Pigeonholes in a desk stand on a plywood shelf, 553 wide and 12 thick, over a sliding writing board. The shelf's front edge needs a finished face that also stops pens from rolling away under it when the board is pushed in. Sheets of paper must still pass.

Heights are from the shelf's upper face, downward. The board's surface lies at 24 when it is at its highest. At each side a guide strip stands out 12 from the partition; the partitions are 554 apart. The guides' upper faces are at 12, and shelf and front edge rest on them.

The post in the pigeonholes weighs 30 N at most; reckon with all of it at the middle of the front edge. The piece is seen whenever the desk is open. 100 a year, for heated rooms.

Pens are 7 mm and more across and paper is a fraction of one, so the gap to the board can be small. I bring the lower edge to 22 below the shelf's surface, which leaves 2 over the board.

It is a mahogany strip, 553 × 18 × 22, glued along the shelf's plywood edge, with the grain along its length. At the ends the guides are in the way. There I cut a rebate 12 long and 10 deep, so that 12 mm of thickness rests on each guide, level with the shelf. The deep middle is then 529 long and has 0.5 beside each guide.

The depth also helps the thin shelf. Alone, the strip takes the 30 N at 30 × 529/4 over 18 × 22²/6 = 2.7 MPa. It has one section but for the two rebates, so it is sawn from planed strip, and only the rebates are routed.

CAD program (CadQuery, mm):

```python
"""Shelf lipping. It lies with its underside up; its rebated ends rest on the upper guides."""

import cadquery as cq

BAY_X = 277
PLAY = 0.5
GROOVE = 8
GUIDE_W = 20
SHELF_T = 12
APRON_D, APRON_H, APRON_L = 18, 22, 2 * (BAY_X + GROOVE - GUIDE_W - PLAY)  # the shelf's lipping reaches down between the guides, and keeps pens on the board

lipping = (
    cq.Workplane("XY")
    .box(2 * (BAY_X - PLAY), APRON_D, SHELF_T, centered=(True, False, False))
    .union(cq.Workplane("XY").box(APRON_L, APRON_D, APRON_H, centered=(True, False, False)))
)

result = lipping
```
